A drive wheel with a hub motor hangs from one side under a steering head, and this part is the link between them. Measured from the wheel's centre, the head's underside is 100 mm up and 130 mm across. The tyre is 160 mm in diameter and its side lies 28 mm from the wheel's middle plane. The motor's flange, 112 mm square with four 9 mm holes on an 86 mm square, bears 52 mm from that plane, and its 96 mm body passes through toward the wheel. A 9 mm cable crosses 93 mm up, in the middle. The wheel carries 5.2 kN, with 3 kN sideways at the ground, and rolls over 15 mm lips on wet floors. The yearly need is 400.

Between tyre and motor flange there is 24 mm. A 20 mm plate fills it and leaves 4 mm beside the tyre. I laser-cut it from S355, tap four M8 threads for the motor and weld it under the steering head.

Round the motor it is as wide as the flange, 112 mm, with a 96.4 mm hole. Its lower edge is 56 mm below the centre, so 24 mm stays free above the ground. Toward the head it narrows to 76 mm, and a notch 20 mm wide and 14 mm deep passes the cable.

Beside the motor's hole only 7.8 mm of plate stays on each side, 1040 mm³ in all. At the height of the wheel's centre the load gives 218 N m and the sideways push over 80 mm gives 240; the plate alone would see 440 MPa there, more than S355 bears. The motor's flange, screwed on above and below, bridges the hole and carries this bending, so its four screws must be tight.

That leaves the top as the weak section: 76 − 20 = 56 mm of plate, so 56 × 20²/6 = 3730 mm³. The wheel's load acts 42 mm to the side and gives 218 N m; the sideways push over 180 mm gives 540. If they add, the bending stress is 203 MPa, inside what S355 bears. The weld there needs full care.

The part in CadQuery (millimetres):

```python
"""Wheel carrier. Welded under the steering head. +y is up; the origin lies on the wheel's axis, in the plate's face toward the tyre, 32 mm from the wheel's middle plane."""

import cadquery as cq

PLATE = 20
TYRE = 160
CARRIER_HALF = 56
WHEEL_MOTOR = 96
WHEEL_MOTOR_HOLES = (86, 86)
FORK_Z = 180
CABLE_NOTCH = (20, 14)

top, (width, depth) = FORK_Z - TYRE / 2, CABLE_NOTCH
half = [(CARRIER_HALF, -CARRIER_HALF), (CARRIER_HALF, CARRIER_HALF), (38, top), (width / 2, top), (width / 2, top - depth)]

result = (
    cq.Workplane("XY")
    .polyline(half + [(-x, y) for x, y in half[::-1]])
    .close()
    .extrude(PLATE)
    .edges("|Z and (<X or >X)")
    .fillet(14)
    .edges("|Z")
    .edges(cq.selectors.BoxSelector((-width / 2 - 1, top - depth - 1, -1), (width / 2 + 1, top - depth + 1, PLATE + 1)))
    .fillet(5)
    .faces(">Z")
    .workplane(origin=(0, 0, 0))
    .hole(WHEEL_MOTOR + 0.4)
    .faces(">Z")
    .workplane(origin=(0, 0, 0))
    .rarray(*WHEEL_MOTOR_HOLES, 2, 2)
    .hole(8)
)
```
